The outer window of an oven door is a toughened pane of 600 × 610 × 5 mm, weighing 4.6 kg, and it must stand on two soft supports, 150 mm either side of its middle, without its edge touching steel. Each support fills the 10.3 mm between the pane's lower edge and a steel bar below; measured from the rear face of the door's skin, the glass lies from 1 to 6 mm and the bar reaches to 9.5 mm. The pane shields users from a hotter one in front of a 250 °C chamber, the door is swung by hand, and 600 supports are needed a year.

Glass cracks from its edge, so the weight should rest on something that yields to small steps in the steel. Silicone does, and it keeps its spring in the heat behind this door, where common rubbers harden.

Each block carries half the pane, 22 N. At 60 mm long under a 5 mm edge, the pressure is 22 / (60 × 5) = 0.07 MPa, which hardly squeezes it, so the pane stays at its height.

The block is 6 mm thick: it starts at the skin, to which it is stuck, and ends level with the back of the glass. The whole edge is therefore supported, and nothing stands out behind the pane.

I cut it from 6 mm sheet with a simple die. The 10.3 mm height then comes from the die, not from the sheet's thickness tolerance, and both blocks lift the pane equally.

The model, in CadQuery:

```python
"""Setting block. The outer pane stands on two of these on the lower mount bar."""

import cadquery as cq

T = 1.52  # housing, door, racks
OUTER_PANE = (600, 610)
OUTER_PANE_T = 5
TAPE_T = 1
PANE_H = 626
PAD_T = 1.5
CARRIER_Z = PANE_H / 2 + PAD_T + T
TRUNNION_COLLAR = 2
THRUST_WASHER, PANE_WASHERS = (8.1, 14, 1), (2, 1)  # below and above the hotter pane, behind the outer one: the fitter adds or leaves out one, until 1 to 2 are free for it to grow
YOKE_H = 16
YOKE_Z = CARRIER_Z + TRUNNION_COLLAR + PANE_WASHERS[0] * THRUST_WASHER[2] + YOKE_H / 2
MOUNT_BAR = (730, 25.4, 9.525)
SETTING_BLOCK = (60, YOKE_Z - (MOUNT_BAR[1] + OUTER_PANE[1]) / 2, TAPE_T + OUTER_PANE_T)

result = cq.Workplane("XY").box(*SETTING_BLOCK, centered=(True, False, False))
```
